Design the cover over a servo's gears; it also mounts the servo. Use z from the joint with the case (22.8 × 11.6 mm there) and x from the middle. A rim on the case, 0.5 mm thick and 0.6 mm in from its sides, rises 0.4 mm into the cover; it stops 1.4 mm short of each case screw's axis.

The output gear, at x = 5.5, has a 9.3 mm wheel from z = 4.1 to 7.1, a 5.8 mm collar up to 7.75 and a 4.14 mm journal above. The horn sits at z = 9.6. A 36° lug on the gear, out to radius 4.5 and up to z = 7.7, points to +x at centre and must be stopped 95° each way. Below it a 9.55 mm wheel turns at z = 0.85 to 1.75.

At x = -0.52 a 1.2 mm pin ends at z = 8.4. Its upper gear has a 9.4 mm wheel from z = 2.2 to 3.8 and a 4.2 mm pinion, and ends at 7.35. The lower one's 9.3 mm wheel reaches z = 0.5, and the motor's 3.2 mm pinion, at x = -6.24, reaches z = 1.2.

The journal sees 25 N. Case screws, 1 mm, rise 3.2 mm at x = ±9.95, y = ±4.35. Frame lugs meet the cover at z = 1.4, with 1.6 mm screws 28 mm apart. 50,000 yearly.

One polycarbonate moulding does everything here: bearing, stops, pin socket and mounting. Separate bushes would add parts to each of 50,000 servos.

The roof's inside lies at z = 7.8, 0.05 mm above the collar, so it takes a pull on the output. The journal runs in a 4.2 mm bore. A raised lip lengthens it to 1.4 mm, 1.2 mm of that past the lead-in, and 25 N then gives about 5 MPa. Two stops hang 0.6 mm from the roof, starting 113° either side of +x, which is 95° plus half the lug.

The pin enters a socket 1.1 mm deep, under a small pip that keeps material over its end. Round rooms of 9.9 and 9.7 mm clear the wheels and leave walls of about 0.85 and 0.95 mm.

The tabs are 1.1 mm thick and 32 mm over all, with 2 mm holes. Their underside is the mould's parting face. Pilot holes of 0.85 mm, 4.3 mm deep, take the case screws.

The model, in CadQuery:

```python
"""Top cover, built up from its joint with the case at z = 0; the constants named _Z count from the servo's underside, SEAM_Z below that joint."""

import cadquery as cq
from math import radians, tan

LENGTH, WIDTH, CORNER_R = 23, 11.8, 1.1
CAP_H, MIDDLE_H, COVER_H, TOWER_H = 3.8, 11.9, 5.4, 3.5
WALL = 1.1
DRAFT = 0.5
EDGE_R, BASE_R, INSIDE_R, BLEND_R = 0.4, 0.6, 0.3, 0.5
STEP_W, STEP_H, STEP_PLAY = 0.5, 0.4, 0.1  # stepped dust joint with the case
LEAD_IN = 0.15
DECK_DROP = 0.5  # the case's gear deck lies this far below the joint
SEAM_Z = CAP_H + MIDDLE_H
DECK_Z = SEAM_Z - DECK_DROP
SHOULDER_Z = SEAM_Z + COVER_H
TOWER_Z = SHOULDER_Z + TOWER_H
ROOF_Z = TOWER_Z - WALL
TOP_INSET = MIDDLE_H * tan(radians(DRAFT))
TOWER_D = 11.5
CREASE_R, FOOT_R = 0.4, 0.3
BOSS_D = 6.4
PIP_D, PIP_H = 2.2, 0.45
LIP_D, LIP_H, LIP_R = 6, 0.3, 0.25
DIMPLE_D, DIMPLE_DEPTH, DIMPLE_X = 1.7, 0.1, 1.6
TAB_SPAN, TAB_ROOT_W, TAB_TIP_W, TAB_T, TAB_R, TAB_RISE = 32, 9.4, 7.5, 1.1, 1.6, 1.4
MOUNT_PITCH, MOUNT_D = 28, 2
MARK_DEPTH = 0.05  # the tool's marks on shoulder and tabs
INSERT_LINE_X, INSERT_LINE_W = -5, 0.15
ROOF_MARK_D, ROOF_MARK_X, ROOF_MARK_Y = 2.4, -8.7, 2.7
TAB_MARK_D, TAB_MARK_X, TAB_MARK_Y = 1.8, 13.4, 2.6
SCREW_HOLE_D, PILOT_D, PILOT_DEPTH = 1.2, 0.85, 4.3
POST_R = 1.3
SCREW_INSET = 1.55
SCREW_X, SCREW_Y = LENGTH / 2 - SCREW_INSET, WIDTH / 2 - SCREW_INSET
FACE_1, FACE_2, FACE_3, OUTPUT_FACE = 0.8, 0.9, 1.6, 3
MESH_PLAY = 0.02
DECK_GAP = 0.2
GAP_1 = 0.35
GAP_2 = 0.45
GAP_3 = 0.3
WHEEL_ROOM_D = 9.9
TOWER_ROOM_D = 9.7
PINION_ROOM_D = 4.6
OUTPUT_X = 5.5
PIN_CENTRES = 6
PIN_X = OUTPUT_X - PIN_CENTRES - MESH_PLAY
GEAR_1_Z = DECK_Z + DECK_GAP
GEAR_2_Z = GEAR_1_Z + FACE_1 + GAP_1
GEAR_3_Z = GEAR_2_Z + FACE_2 + GAP_2
OUTPUT_Z = GEAR_3_Z + FACE_3 + GAP_3
PIN_D = 1.2
PIN_BOSS_D = 2.8
PIN_SOCKET_H = 1.1
PIN_SEAT_Z = OUTPUT_Z + OUTPUT_FACE + GAP_3
THRUST_D = 5.8
TRAVEL = 95
LUG_ANGLE = 36
LUG_GAP = 0.1
STOP_ANGLE = 25
BEARING_D = 4.2


def level(z, x=0):
    return cq.Workplane("XY", origin=(x, 0, z))


def drafted(outline, depth, end_r):
    """A pocket or rib that narrows upward, its end rounded by end_r."""
    return level(0).placeSketch(outline).extrude(depth, taper=DRAFT).edges(">Z").fillet(end_r)


def case_outline(inset=0, post_r=0):
    """The case in plan, drawn in by inset; with post_r, less the four screw posts."""
    outline = (
        cq.Sketch()
        .rect(LENGTH - 2 * inset, WIDTH - 2 * inset)
        .vertices()
        .fillet(max(CORNER_R - inset, BASE_R))
        .reset()
    )
    if post_r:
        outline = (
            outline.rarray(2 * SCREW_X, 2 * SCREW_Y, 2, 2)
            .circle(post_r, mode="s")
            .reset()
            .clean()
        )
    return outline


def room_outline(inset, post_r):
    """The inside of a case part in plan, blended into its screw posts."""
    return case_outline(inset, post_r).vertices().fillet(BLEND_R).reset()


def sector(inner_r, outer_r, start, angle, height):
    """A part of a ring."""
    return (
        cq.Workplane("XZ")
        .moveTo(inner_r, 0)
        .rect(outer_r - inner_r, height, centered=False)
        .revolve(angle, (0, 0, 0), (0, 1, 0))
        .rotate((0, 0, 0), (0, 0, 1), start)
    )


def tower_outline():
    return (
        cq.Sketch()
        .push([(OUTPUT_X, 0)])
        .circle(TOWER_D / 2)
        .reset()
        .push([(PIN_X, 0)])
        .circle(BOSS_D / 2)
        .reset()
        .clean()
        .vertices(">Y")
        .fillet(CREASE_R)
        .reset()
    )


ceiling, roof, top = COVER_H - WALL, ROOF_Z - SEAM_Z, TOWER_Z - SEAM_Z
cover = (
    level(0)
    .placeSketch(case_outline(TOP_INSET))
    .extrude(TAB_RISE)
    .union(level(TAB_RISE).placeSketch(case_outline(TOP_INSET)).extrude(COVER_H - TAB_RISE, taper=DRAFT))
    .edges(">Z")
    .fillet(EDGE_R)
)

# Gear tower and pin boss, blended into the shoulder
cover = (
    cover.union(level(ceiling).placeSketch(tower_outline()).extrude(top - ceiling, taper=DRAFT))
    .faces()
    .filter(lambda f: f.BoundingBox().zmax > top - 0.01)
    .edges()
    .filter(lambda e: e.Center().z < COVER_H + 0.01)
    .fillet(FOOT_R)
)
cover = cover.edges(">Z").fillet(EDGE_R)

# The lip of the output bearing, the pip over the gear pin, and the dimple between them
for x, diameter, height, radius in ((OUTPUT_X, LIP_D, LIP_H, LIP_R), (PIN_X, PIP_D, PIP_H, EDGE_R)):
    cover = cover.union(level(top, x).circle(diameter / 2).extrude(height)).edges(">Z").fillet(radius)
cover = cover.cut(level(top, DIMPLE_X).circle(DIMPLE_D / 2).extrude(-DIMPLE_DEPTH))

# Mounting tabs for the 23.4 x 12 cut-out of a sub-micro servo, blended into the walls on top
root_x = LENGTH / 2 - WALL / 2
tabs = (
    level(TAB_RISE)
    .polyline(
        [
            (root_x, -TAB_ROOT_W / 2),
            (TAB_SPAN / 2, -TAB_TIP_W / 2),
            (TAB_SPAN / 2, TAB_TIP_W / 2),
            (root_x, TAB_ROOT_W / 2),
        ]
    )
    .close()
    .moveTo(MOUNT_PITCH / 2, 0)
    .circle(MOUNT_D / 2)
    .extrude(TAB_T)
    .edges("|Z and >X")
    .fillet(TAB_R)
    .mirror("YZ", union=True)
)
cover = (
    cover.union(tabs)
    .edges("|Y")
    .filter(lambda e: abs(e.Center().z - TAB_RISE - TAB_T) < 0.001 and abs(e.Center().x) < LENGTH / 2)
    .fillet(FOOT_R)
)

# Gear room; the walls are relieved beside the wheels
cover = cover.cut(drafted(room_outline(TOP_INSET + WALL, POST_R), ceiling, INSIDE_R))
rooms = (
    (PIN_X, WHEEL_ROOM_D, ceiling),
    (OUTPUT_X, WHEEL_ROOM_D, GEAR_3_Z - SEAM_Z + INSIDE_R),
    (OUTPUT_X, TOWER_ROOM_D, roof),
    (PIN_X, PINION_ROOM_D, roof),
)
for x, diameter, height in rooms:
    room = drafted(cq.Sketch().circle(diameter / 2), height, INSIDE_R)
    cover = cover.cut(room.translate((x, 0, 0)))
cover = cover.cut(level(0).placeSketch(case_outline(TOP_INSET + STEP_W, POST_R)).extrude(STEP_H + STEP_PLAY))

# Two stops for the output gear's lug
swing = TRAVEL + LUG_ANGLE / 2
stop_h = ROOF_Z - OUTPUT_Z - OUTPUT_FACE - LUG_GAP
for start in (swing, -swing - STOP_ANGLE):
    stop = sector(THRUST_D / 2 + LEAD_IN, TOWER_D / 2 - STEP_W, start, STOP_ANGLE, stop_h)
    cover = cover.union(stop.translate((OUTPUT_X, 0, roof - stop_h)))

# The output's plain bearing, the pin's socket and the screws' pilot holes, each with a lead-in
cover = cover.copyWorkplane(cq.Workplane("YX", origin=(OUTPUT_X, 0, roof))).cskHole(
    BEARING_D, BEARING_D + 2 * LEAD_IN, 82, WALL + LIP_H
)
cover = cover.union(level(roof, PIN_X).circle(PIN_BOSS_D / 2).extrude(PIN_SEAT_Z - ROOF_Z))
cover = cover.copyWorkplane(cq.Workplane("YX", origin=(PIN_X, 0, PIN_SEAT_Z - SEAM_Z))).cskHole(
    PIN_D, PIN_D + 2 * LEAD_IN, 82, PIN_SOCKET_H
)
cover = (
    cover.copyWorkplane(cq.Workplane("YX"))
    .rarray(2 * SCREW_Y, 2 * SCREW_X, 2, 2)
    .cskHole(PILOT_D, SCREW_HOLE_D, 82, PILOT_DEPTH)
)

# Round marks on the shoulder and the tabs, and the line of a tool insert across the shoulder
cover = cover.cut(
    level(COVER_H)
    .pushPoints([(ROOF_MARK_X, -ROOF_MARK_Y), (ROOF_MARK_X, ROOF_MARK_Y)])
    .circle(ROOF_MARK_D / 2)
    .extrude(-MARK_DEPTH)
)
cover = cover.cut(
    level(TAB_RISE + TAB_T)
    .rarray(2 * TAB_MARK_X, 2 * TAB_MARK_Y, 2, 2)
    .circle(TAB_MARK_D / 2)
    .extrude(-MARK_DEPTH)
)
cover = cover.cut(level(COVER_H, INSERT_LINE_X).box(INSERT_LINE_W, WIDTH, 2 * MARK_DEPTH))

result = cover
```
